A floor track for a robot arm stands on levelling screws. Under each screw a foot spreads the load and holds the track down to the concrete.

- Datum: the screw's axis and the floor.
- The screw's lower end is M20 × 1.5 and stands 5 mm off the floor. Its hexagon begins 25 mm up and must be free to come down by 5 mm.
- A girder 100 mm wide runs over the foot. Beneath it a cross plate, 70 mm along the track, lies 50 mm up.
- Whatever holds the foot down must be fitted with the track in place.
- Load: 12 kN down, 6 kN up.
- Wet floors now and then.
- 400 a year.

The hexagon needs 5 mm of travel above the foot, so the plate can be 20 mm thick and no more. The screw then has 15 mm of thread in it.

Uplift decides the rest. I hold the foot with four bonded M12 anchors, 1.5 kN each. They sit 52 mm along the track and 72 mm across from the screw. That puts them 17 mm outside the cross plate and 22 mm outside the girder, so a long drill and a socket come straight down past both. The drill must pass the plate itself too. A bonded M12 anchor needs a 14 mm hole in the concrete, so the plate's holes are 16 mm; the usual 13.5 mm for M12 is 0.5 mm too small for the drill. A 24 mm washer still bears on 4 mm of plate all round.

With 6 kN pulling at the middle, the bending moment is 3 kN × 72 mm = 216 N m. Across the threaded hole 140 mm of plate is left, which gives 23 MPa. Pressed down, 160 by 190 mm puts 0.4 MPa on the concrete.

At 400 a year a laser-cut S235 plate with one tapped hole is quick to make. Zinc protects it from wet floors.

CAD program (CadQuery, mm):

```python
"""Track foot."""

import cadquery as cq

# Track foot
LENGTH = 160
WIDTH = 190
THICKNESS = 20
ANCHORS = (2 * 52, 2 * 72)  # spacing of the M12 anchors
HOLE = 16  # the 14 mm drill for the M12 anchors passes through the holes

JACK_D = 20  # M20 x 2.5 in the cross plate and M20 x 1.5 in the foot: a turn lifts the track by 1

result = (
    cq.Workplane("XY")
    .box(LENGTH, WIDTH, THICKNESS, centered=(True, True, False))
    .edges("|Z")
    .fillet(8)
    .faces(">Z")
    .workplane(origin=(0, 0, THICKNESS))
    .hole(JACK_D)
    .faces(">Z")
    .workplane(origin=(0, 0, THICKNESS))
    .rarray(*ANCHORS, 2, 2)
    .hole(HOLE)
)
```
